- Needed: 200,000 a year, for the magnetic joint of a small indoor camera.
- A neodymium disc, 15 x 4 mm, lies in a plastic pocket and pulls the camera's head down on to its body with about 9 N. This piece closes the pocket from above.
- It must hold the disc 0.2 mm clear of the pocket's floor, strengthen the pull downward, and weaken the stray field above, where a small magnetic drive moves a lens filter.
- Datum: the disc's axis and top face. Three posts end level with that face, on a 10.8 mm radius, 120° apart. They are 4.2 mm thick and cored for 1.7 x 4.5 mm pan-head screws.
- Room: a screw well stands 13.6 mm from the axis, and a circuit board's edge 3.1 mm above the datum.

Steel does all three jobs. The disc clings to it and so hangs clear of the floor. The steel also gives the flux from the disc's upper face a short way round toward the body, so less of it strays up to the filter drive.

The plate is a flat round of DC01, 0.8 mm thick, blanked with its holes in one stroke and then zinc plated against rust. With 1.4 mm screw heads on top it stands 2.2 mm high, under the board's edge at 3.1 mm.

At 26.6 mm across it reaches well past the magnet and stays 0.3 mm off the screw well. Three 2 mm holes give the 1.7 mm screws 0.3 mm of play. They leave 1.5 mm of steel to the edge, nearly twice the thickness, so they punch cleanly. The magnet's pull presses the plate on to its posts, about 3 N on each, so the screws only keep it in place.

CAD program (build123d, mm):

```python
"""Backing plate."""

from math import cos, radians, sin
from build123d import *

PLATE_SCREW = (1.7, 4.5)
HOLE_PLAY = 0.3
PLATE_T, PLATE_D, PLATE_SCREW_R = 0.8, 26.6, 10.8
PLATE_SCREWS = [(PLATE_SCREW_R * cos(radians(a)), PLATE_SCREW_R * sin(radians(a))) for a in (90, 210, 330)]

with BuildPart() as plate:
    with BuildSketch():
        Circle(PLATE_D / 2)
        with Locations(*PLATE_SCREWS):
            Circle((PLATE_SCREW[0] + HOLE_PLAY) / 2, mode=Mode.SUBTRACT)
    extrude(amount=PLATE_T)

result = plate.part
```
